Design the piece that carries an aircraft's tail on its boom. Datum is the tailplane's leading edge, on its chord line; sizes are in mm.

- Boom: a 16 tube, axis 28 below, ending 62 aft, with upright 3.1 cross holes at 14 and 54 aft.
- Behind the boom's end: a round cable socket, 10.9 across and 8 long.
- Tailplane: NACA 0012, chord 175, plus 0.4 of skin.
- The fin's fitting, on top, sends three round studs down through the tailplane to 14 below: 8 across at 14 and 54 aft, 11 across at 33 aft. The 8 mm ones hold M3 threads for 30 long screws from below.
- A cable slot in the tailplane starts 72 aft, and a servo 36 to one side. Keep both clear.

Loads at 20 m/s: 18 N up or down on the tailplane, and 8 N sideways on the fin, 150 above the chord. Keep it light; it sits far aft. Ten a year.

A bore, a wing-shaped cradle and three sockets in one light piece call for sintered PA12. A machined block would be heavy, and a mould makes no sense for ten.

The boom's sleeve has a bore of 16.2 mm, 62 mm deep, for bonding. The fin's side load twists it by 8 × 178 = 1,420 N mm. Over 3,100 mm² of glue at 8 mm radius that is 0.06 MPa. Behind it an 11 mm bore holds the cable socket.

The cradle is a shell 1.2 mm thick and 52 mm wide that wraps the lower half of the leading edge. That width resists the tail's rocking. It ends 70 mm aft, ahead of the cable slot.

Three sockets receive the studs with 0.2 mm a side, so they place the tail and share its side loads with the screws. Posts 8 mm across lead the screws up from 40 mm below the chord, which suits their 30 mm length. The block round the front is hollow, with 1.2 mm walls, and open behind.

The model, in CadQuery:

```python
"""Tail bracket. Boom socket and the tailplane's cradle; y runs aft from the tailplane's leading edge. The constants in _Y, and BLOCK_END, count from the wing's, 592 further forward. The block is hollow, and open behind"""

import math
import cadquery as cq

FIT = 0.1  # play a side round tenons, tubes and bonded inserts
SLIP = 0.15  # part of the sleeve's outer radius only; the play in bore and sockets comes from FIT
M3_CLEAR = 3.4
SKIN_T = 0.4  # birch aircraft plywood on both faces of the foam, cut on the bias: it closes the torsion box
ARC_FLAT = 0.5  # between two arcs of a section, where the skin's bends meet
SOCKET_D = 11
SOCKET_L = 8
BOOM_D = 16
BOOM_Z = -28
BOOM_Y = (205, 654)
LEAD_IN = 0.7
TAIL_SCREW_Y, TAIL_BOSS_D, TAIL_BOSS_Z = (606, 646), 8, -14
TAIL_Y = 592
TAIL_CHORD = 175
FOIL = [(0.019, 35), (0.125, 14), (0.55, 5), (2.2, -5.6)]
FIN_SPAR_Y = 625
FIN_BOSS_D = 11
BLOCK_W, BLOCK_BOTTOM, BLOCK_L, BLOCK_WALL = 24, -40, 42, 1.2
SADDLE_W = 52
SADDLE_T = 1.2
BLOCK_END = BOOM_Y[1] + SOCKET_L


def polar(r, degrees):
    return r * math.cos(math.radians(degrees)), r * math.sin(math.radians(degrees))


def patch(ys, zs):
    """A rectangle between two y and two z."""
    return cq.Workplane("YZ").center(sum(ys) / 2, sum(zs) / 2).rect(abs(ys[1] - ys[0]), abs(zs[1] - zs[0]))


def along_boom(r, length):
    """A cylinder on the boom's axis, from y = 0 aft."""
    return cq.Workplane("XZ", origin=(0, 0, BOOM_Z)).circle(r).extrude(-length)


def upright(ys, z, r, height):
    """Cylinders standing on z, one at each y."""
    return cq.Workplane("XY", origin=(0, 0, z)).pushPoints([(0, y) for y in ys]).circle(r).extrude(height)


def slope_on(run, s):
    return run[1] - (math.degrees(s / run[3]) if run[3] else 0)


def on_run(run, s, lift=0.0):
    """The point s along a run, lift to its left."""
    start, slope, _, radius = run
    chord = 2 * radius * math.sin(s / radius / 2) if radius else s
    along = cq.Vector(*polar(chord, (slope + slope_on(run, s)) / 2))
    return start + along + cq.Vector(*polar(lift, slope_on(run, s) + 90))


def foil_back(chord):
    """Arcs with a short flat after each, and straight on up to the chord's end; a run is start, slope, length, radius."""
    runs, start, slope = [], cq.Vector(0, 0), 90
    for share, to in FOIL:
        radius = share * chord
        arc = (start, slope, radius * math.radians(slope - to), radius)
        flat = (on_run(arc, arc[2]), to, ARC_FLAT, 0)
        runs += [arc, flat]
        start, slope = on_run(flat, ARC_FLAT), to
    start, slope = runs[-1][:2]
    runs[-1] = (start, slope, (chord - start.x) / math.cos(math.radians(slope)), 0)
    return runs


def foil_section(chord, lift=0.0):
    """The lower half of the symmetric tail section, grown by lift: the nose's arc, and the rest as one smooth curve."""
    runs = foil_back(chord)
    nose, last = runs[0], runs[-1]
    points = [on_run(run, run[2] * k / 10, lift) for run in runs[2:] if run[2] > ARC_FLAT + FIT for k in range(10)]
    edge = on_run(last, last[2], lift)
    below = cq.Plane(origin=(0, 0, 0), xDir=(0, 1, 0), normal=(-1, 0, 0))  # sketches take y, and depth under z = 0
    return (
        cq.Workplane(below)
        .moveTo(-lift, 0)
        .threePointArc(on_run(nose, nose[2] / 2, lift), on_run(nose, nose[2], lift))
        .spline(
            [*points[1:], edge],
            tangents=[polar(1, runs[1][1]), polar(1, last[1])],
            scale=False,
            includeCurrent=True,
        )
        .lineTo(edge.x, 0)
        .close()
    )


SHOE_BOSSES = [*((y - TAIL_Y, TAIL_BOSS_D) for y in TAIL_SCREW_Y), (FIN_SPAR_Y - TAIL_Y, FIN_BOSS_D)]  # y and diameter

length, socket, wall = BLOCK_END - TAIL_Y, BOOM_Y[1] - TAIL_Y, BLOCK_WALL
screws = [y - TAIL_Y for y in TAIL_SCREW_Y]

# a filled shell on the tailplane's section, up to the block's end
saddle = (
    foil_section(TAIL_CHORD, SKIN_T + SADDLE_T)
    .extrude(SADDLE_W / 2, both=True)
    .intersect(patch((-2 * SADDLE_T, length), (-20, 0)).extrude(SADDLE_W, both=True))
)

bracket = (
    patch((0, BLOCK_L), (BLOCK_BOTTOM, -1))
    .extrude(BLOCK_W / 2, both=True)
    .cut(patch((wall, BLOCK_L), (BLOCK_BOTTOM + wall, 0)).extrude(BLOCK_W / 2 - wall, both=True))
    .union(saddle)
    .union(patch((0, length), (BOOM_Z, -1)).extrude(wall, both=True))
    .union(along_boom(BOOM_D / 2 + SLIP + wall, length))
)
for y, d in SHOE_BOSSES:
    bracket = bracket.union(upright([y], TAIL_BOSS_Z - wall, d / 2 + 2 * FIT + wall, -TAIL_BOSS_Z))
bracket = bracket.union(upright(screws, BLOCK_BOTTOM, TAIL_BOSS_D / 2, TAIL_BOSS_Z - BLOCK_BOTTOM))
bracket = bracket.cut(upright(screws, BLOCK_BOTTOM, M3_CLEAR / 2, -BLOCK_BOTTOM))
for y, d in SHOE_BOSSES:
    bracket = bracket.cut(upright([y], TAIL_BOSS_Z, d / 2 + 2 * FIT, -TAIL_BOSS_Z))

lead_in = cq.Solid.makeCone(
    BOOM_D / 2 + LEAD_IN, BOOM_D / 2, LEAD_IN, cq.Vector(0, 0, BOOM_Z), cq.Vector(0, 1, 0)
)
bracket = (
    bracket.cut(foil_section(TAIL_CHORD, SKIN_T).extrude(SADDLE_W, both=True))
    .cut(along_boom(BOOM_D / 2 + FIT, socket))
    .cut(along_boom(SOCKET_D / 2, length))
    .cut(cq.Workplane(obj=lead_in))
)

result = bracket
```
